Every ocean float comes out a few grams different, and is trimmed in a tank before delivery. The main ballast goes in steps of 40 g; this small weight covers what lies between.

- It is stacked on an M5 stud that stands 18.5 mm above a sheet. A 5 mm high flange nut holds the stack.
- One size only, in steps of about 4 g, and a full stud must span more than one 40 g step.
- The hull's wall comes within 14.7 mm of the stud's axis, and a circuit box within 16 mm.
- Fitted by hand through the open hull; any way up.
- Dry air, but handled in a wet test hall.
- On average three to a float, so about 2160 a year.

The stud leaves 18.5 - 5 = 13.5 mm for the stack. A step of 4 g that spans over 40 g needs at least eleven pieces, so each may be little more than 1 mm thick, and has to be dense. Steel does it cheaply.

I make it a plain ring of 1 mm sheet, 26 mm across with a 5.5 mm hole. That is 507 mm2 x 1 mm x 7.85 g/cm3 = 4.0 g. Twelve fit on the stud and give 48 g, so the steps overlap. At 13 mm radius the ring keeps 1.7 mm from the hull's wall even if nobody turns it into place.

The ring is laser-cut, so a different step would need only another sheet thickness and no tool. It is zinc plated against wet hands and the test hall. Being round and flat it has no wrong way up.

The part in CadQuery (millimetres):

```python
"""Trim weight."""

import cadquery as cq

WEIGHT_D = 26
TRIM_T = 1
CLEAR = {3: 3.4, 4: 4.5, 5: 5.5, 6: 6.6}

outer = WEIGHT_D
inner = CLEAR[5]

result = cq.Workplane("XY").circle(outer / 2).circle(inner / 2).extrude(TRIM_T)
```
